The rotating output of a robot-joint reducer is also the inner ring of its bearing: thirty 5 x 4.8 mm rollers, alternately crossed at right angles, run round it on a 59 mm circle inside a 60 mm bore. From the rollers' plane, positive toward the load, a cup's 38 mm boss seats at -3.5 mm with eight M6 screws on 30 mm, reaching 9 mm in, and eight 3 mm dowels on 28 mm midway between; a 55 mm lip seal lies from 6 to 11 mm; the driven link seats at 11.5 mm with eight M8 screws on 42 mm, in line with the dowels, and an O-ring of 51 x 0.8 mm, and both cup and link centre on 20 mm. It carries 279 N m of torque, and 1,500 N radially with 156 N m of tilting, in grease; 5,000 a year.

The worst roller carries 156/(0.0295 × 0.707 × 7.5) + 1,500/(0.707 × 7.5) = 1.28 kN. On 3.58 mm of raceway that makes about 2.3 GPa, so the V must be hard, while the threads must stay tough. Hence 100Cr6, forged and delivered at 30 HRC, turned, then induction hardened only at the raceway and ground.

The ring is 58 mm across at the rollers and steps down to 55 mm for the seal, with a cone at the end that opens the lip. A 1 mm relief in the root of the V gives the grinding wheel its run-out.

M8 threads are 10 mm deep on a 12 mm drilling, which keeps them blind and leaves 1.4 mm of wall to the relief. M6 threads go right through. So do the dowel holes, at 2.98 mm, because they guide the reamer into the cup; the pressed dowels then seal them. A groove 0.6 mm deep takes the link's O-ring.

CAD program (CadQuery, mm):

```python
"""Output ring."""

from math import sqrt
import cadquery as cq

EDGE = 0.3
LEAD = 0.5
ROOT = 0.5  # radius of the inside corner where the ring steps down for the seal
CENTRE_BORE = 20  # H7, centres cup and load
CUP_SCREW_PCD = 30
CUP_SCREW_COUNT = 8
CUP_SCREW = (6, 16)  # thread, length; at 17 kN each they hold 306 N m by friction on the degreased boss
DOWEL_PCD = 28
DOWEL_COUNT = 8
DOWEL_D = 3
DOWEL_SEAT = DOWEL_D - 0.02  # tight; reamed through the finished output ring and its own cup in one pass, and the cup then opened to H7
STAGGER = 180 / CUP_SCREW_COUNT  # dowels and load threads lie between the cup screws
ROLLER_D = 5
ROLLER_PCD = 59
RING_GAP, RELIEF_W = 1, 1  # between the rings; grinding relief in the root of the V
PRELOAD = 0.003  # the closed raceway is so much narrower than its rollers, which are picked from grades of 0.001 after gauging it
VEE = (ROLLER_D - PRELOAD) / sqrt(2)  # half the diagonal of the square raceway
VEE_MOUTH = VEE - RING_GAP / 2
INNER_ROOT_R = ROLLER_PCD / 2 - VEE
OUTPUT_R = (ROLLER_PCD - RING_GAP) / 2
SEAL_BORE = 55
SEAL_LEAD = 1.2  # length of the cone that opens the lip
OUTPUT_FRONT, OUTPUT_STEP, OUTPUT_FACE = -5, 5.5, 11.5
CUP_SEAT, CUP_SEAT_D = -3.5, 51
LOAD_PCD, LOAD_COUNT, LOAD_THREAD = 42, 8, 8  # the output flange's M8 threads
LOAD_TAP_DEPTH, LOAD_DRILL, LOAD_DRILL_DEPTH = 10, 6.75, 12
OUTPUT_GROOVE = (51, 53.2, 0.6)  # for an O-ring 51 x 0.8 under the driven link

ring = (
    cq.Workplane("XZ")
    .moveTo(CENTRE_BORE / 2, CUP_SEAT + LEAD)
    .lineTo(CENTRE_BORE / 2 + LEAD, CUP_SEAT)
    .lineTo(CUP_SEAT_D / 2, CUP_SEAT)
    .lineTo(CUP_SEAT_D / 2 + CUP_SEAT - OUTPUT_FRONT, OUTPUT_FRONT)
    .lineTo(OUTPUT_R - EDGE, OUTPUT_FRONT)
    .lineTo(OUTPUT_R, OUTPUT_FRONT + EDGE)
    .lineTo(OUTPUT_R, -VEE_MOUTH)
    .lineTo(INNER_ROOT_R + RELIEF_W / 2, -RELIEF_W / 2)
    .lineTo(INNER_ROOT_R, -RELIEF_W / 2)
    .lineTo(INNER_ROOT_R, RELIEF_W / 2)
    .lineTo(INNER_ROOT_R + RELIEF_W / 2, RELIEF_W / 2)
    .lineTo(OUTPUT_R, VEE_MOUTH)
    .lineTo(OUTPUT_R, OUTPUT_STEP - EDGE)
    .lineTo(OUTPUT_R - EDGE, OUTPUT_STEP)
    .lineTo(SEAL_BORE / 2 + ROOT, OUTPUT_STEP)
    .tangentArcPoint((SEAL_BORE / 2, OUTPUT_STEP + ROOT), relative=False)
    .lineTo(SEAL_BORE / 2, OUTPUT_FACE - SEAL_LEAD)
    .lineTo(SEAL_BORE / 2 - LEAD, OUTPUT_FACE)
    .lineTo(CENTRE_BORE / 2 + LEAD, OUTPUT_FACE)
    .lineTo(CENTRE_BORE / 2, OUTPUT_FACE - LEAD)
    .close()
    .revolve(360, (0, 0, 0), (0, 1, 0))
)

groove_inside, groove_outside, groove_depth = OUTPUT_GROOVE
ring = (
    ring.faces(">Z")
    .workplane(origin=(0, 0, OUTPUT_FACE))
    .circle(groove_outside / 2)
    .circle(groove_inside / 2)
    .cutBlind(-groove_depth)
    .polarArray(LOAD_PCD / 2, STAGGER, 360, LOAD_COUNT)
    .cboreHole(LOAD_DRILL, LOAD_THREAD, LOAD_TAP_DEPTH, LOAD_DRILL_DEPTH)
    # tapped through; the threadlocker seals them
    .polarArray(CUP_SCREW_PCD / 2, 0, 360, CUP_SCREW_COUNT)
    .hole(CUP_SCREW[0])
    # reamed through, to guide drill and reamer into the cup; the dowels seal them
    .polarArray(DOWEL_PCD / 2, STAGGER, 360, DOWEL_COUNT)
    .hole(DOWEL_SEAT)
)

result = ring
```
